- An optical sensor must see when a moving saddle nears the end of its travel. This part interrupts its light.
- Datum: the saddle's end face, at the sensor slot's middle plane and the saddle's underside.
- The saddle is 8 mm thick. Its end face has M3 tapped holes 9 and 16.5 mm to one side of the slot's plane, 4 mm above the underside.
- The sensor slot is 5 mm wide and runs along the travel. Its mouth is 2 mm below the saddle, its floor 14 mm below.
- At the end of travel the light beam stands 12, 16 or 19 mm beyond the end face, depending on the axis.
- The part must reach at least 6 mm into the slot and never touch it, at up to 600 mm/s.
- Needed: 900 a year.

One shape has to serve three beam positions, so the farthest sets its length: the blade reaches 22 mm beyond the end face, 3 mm past the 19 mm beam.

It is cut by laser from 1.5 mm DC01 steel, bent once and zinc-plated. The foot lies flat on the end face and is 8 mm high, like the saddle. Two 3.4 mm holes keep it from turning.

The bend brings the blade's middle onto the slot's plane, leaving 1.75 mm on each side. Past the bend the blade drops 10 mm below the saddle. That puts it 8 mm into the slot and 4 mm above the floor. The drop starts only after the bend, so the bend line stays 8 mm long and the foot needs no relief cut. The inside radius equals the sheet's thickness.

The part in build123d (millimetres):

```python
"""Home flag."""

import math
from typing import NamedTuple
from build123d import *

RIGHT = Vector(1, 0, 0)
BACK = Vector(0, 1, 0)
SADDLE_T = 8
FLAG_T, FLAG_L, FLAG_DROP, FLAG_FOOT, FLAG_HOLES = 1.5, 22, 10, 21, (9, 16.5)
SHEET_T = 1.5
CLEARANCE = {3: 3.4, 4: 4.5, 5: 5.5, 6: 6.6, 8: 9}


def grid(xs, ys, zs, on=Plane.XY):
    """Every point with one of the xs, ys and zs, in the frame of a plane."""
    each = lambda values: values if isinstance(values, (list, tuple)) else [values]
    return [on.from_local_coords((x, y, z)) for x in each(xs) for y in each(ys) for z in each(zs)]


def facing(point, way):
    return Plane(point, z_dir=way).location


class Holes(NamedTuple):
    """Like holes: their mouths, the way into the metal, and their shape. A thread is drawn at its major diameter."""
    at: list
    way: Vector
    d: float
    depth: float
    through: bool = False
    pitch: float = 0
    reamed: bool = False
    flat: bool = False  # flat floor in place of the drill's point
    sink: tuple = None  # counterbore: diameter and depth
    cone: float = 0  # countersink or lead-in: diameter at the mouth
    taper: float = 45  # and half its angle

    @property
    def cone_depth(self):
        return (self.cone - self.d) / 2 / math.tan(math.radians(self.taper))

    @property
    def drill_d(self):
        return round(self.d - self.pitch + 0.001, 1) if self.pitch else round(self.d - (0.1 if self.d < 4.5 else 0.2 if self.d <= 13 else 0.5), 1) if self.reamed else self.d

    @property
    def drill_depth(self):
        return self.depth + (0 if self.through else 2 * self.pitch + self.reamed)


def drill(patterns):
    """Cuts the holes into the part that is being built."""
    for h in patterns:
        r, tip = h.d / 2, h.drill_d / 2
        mouth = [(h.sink[0] / 2, 0), (h.sink[0] / 2, h.sink[1]), (r, h.sink[1])] if h.sink else [(h.cone / 2, 0), (r, h.cone_depth)] if h.cone else [(r, 0)]
        floor = [(tip, h.depth), (tip, h.drill_depth)] if h.drill_depth > h.depth else []
        point = 0 if h.through or h.flat else tip / math.tan(math.radians(59))
        section = Face(Wire.make_polygon([(x, 0, z) for x, z in [(0, 0), *mouth, (r, h.depth), *floor, (0, h.drill_depth + point)]]))
        with Locations(*[facing(p, h.way) for p in h.at]):
            add(Solid.revolve(section, 360, Axis.Z), mode=Mode.SUBTRACT)


def block(xs, ys, zs, mode=Mode.ADD):
    with Locations((sum(xs) / 2, sum(ys) / 2, sum(zs) / 2)):
        Box(abs(xs[1] - xs[0]), abs(ys[1] - ys[0]), abs(zs[1] - zs[0]), mode=mode)


def flange(start, end, out, rise, leg, t=SHEET_T, r=None, angle=90, ears=(0, 0)):
    """Bends a flange on the edge from start to end of a sheet's inner face. leg: its straight length; ears widen it past the bend."""
    start, end, r = Vector(start), Vector(end), r or t
    along, axis = (end - start).normalized(), Axis(start + rise * r, out.cross(rise))
    edge = lambda a, b: Face(Wire.make_polygon([a, b, b - rise * t, a - rise * t]))
    revolve(edge(start, end), axis, angle)
    turned = out * math.cos(math.radians(angle)) + rise * math.sin(math.radians(angle))
    extrude(edge(start - along * ears[0], end + along * ears[1]).rotate(axis, angle), leg, dir=turned)


FLAG_SCREW_HOLES = [Holes(grid(0, [-v for v in FLAG_HOLES], SADDLE_T / 2), RIGHT, CLEARANCE[3], FLAG_T, True)]

with BuildPart() as part:
    bend = -1.5 * FLAG_T
    block((0, FLAG_T), (-FLAG_FOOT, bend), (0, SADDLE_T))
    flange((FLAG_T, bend, 0), (FLAG_T, bend, SADDLE_T), BACK, RIGHT, FLAG_L - 2 * FLAG_T, FLAG_T, ears=(FLAG_DROP, 0))
    drill(FLAG_SCREW_HOLES)

result = part.part
```
